A cover closes the middle of a gripper's front, over the mechanism that moves its three jaws. It keeps grease in and larger dirt out, and carries no working load.

Measured from the gripper's front face and axis, in mm:
1. Seat: 27 across, 0.8 deep. Nothing may stand above the front face.
2. Jaws: three, 120° apart, each 7.98 wide where it passes the cover. Their inner ends come in to radius 8 when shut. Lower parts of the jaws slide beneath, 1.1 below the front face.
3. Threads: three M2 in the seat on a 21 circle, midway between the jaws, countersunk to 3.1.

The cover comes off for service. Indoor use, -10 to 60 °C; 2,000 a year.

With 0.8 mm of depth and no load, a flat sheet is enough. Stainless 304 needs no coating on a visible face. The outline is laser-cut, then the holes are countersunk.

The disc is 26.7 mm across, 0.15 mm clear of its seat all round. Three notches, 8.6 mm wide, begin at radius 7.7. They clear each jaw by about 0.3 mm at the sides and at its inner end when shut. The full 0.8 mm thickness brings the plate flush and leaves 0.3 mm above the parts that slide beneath.

The screws are countersunk M2. Their heads are deeper than the sheet, so the plate's holes are still 3.1 mm wide underneath and the heads reach on into the countersunk threads below. At the top the countersink is 4.4 mm wide, which leaves 0.65 mm of metal to the plate's edge. The largest standard M2 head needs that width to sink flush: in a countersink of 4.2 mm it could stand (4.4 - 4.2) / 2 = 0.1 mm above the front face.

The model, in CadQuery:

```python
"""Centre plate. z = 0 is its underside, on the seat's floor; the gripper's front face is at z = PLATE_T."""

import cadquery as cq

JAWS, FIRST_JAW = 3, 60
SEAT_D, PLATE_T, PLATE_PLAY, PLATE_CORNER = 27, 0.8, 0.15, 0.2
PLATE_D = SEAT_D - 2 * PLATE_PLAY
NOTCH_R, NOTCH_W = 7.7, 8.6
SCREW_PCD, PLATE_HOLE_D, PLATE_SINK_D = 21, 3.1, 4.4  # the largest M2 head sinks flush


def plate_blank():
    """A disc with a notch for each jaw."""
    notch = (
        cq.Workplane("XY")
        .box(PLATE_D, NOTCH_W, PLATE_T, centered=(False, True, False))
        .edges("|Z")
        .fillet(PLATE_CORNER)
    )
    notches = (
        cq.Workplane("XY")
        .polarArray(NOTCH_R, FIRST_JAW, 360, JAWS)
        .eachpoint(lambda loc: notch.val().moved(loc))
    )
    return cq.Workplane("XY").circle(PLATE_D / 2).extrude(PLATE_T).cut(notches)


plate = (
    plate_blank()
    .faces(">Z")
    .workplane(origin=(0, 0, PLATE_T))
    .polarArray(SCREW_PCD / 2, 0, 360, JAWS)
    .cskHole(PLATE_HOLE_D, PLATE_SINK_D, 90)
)

result = plate
```
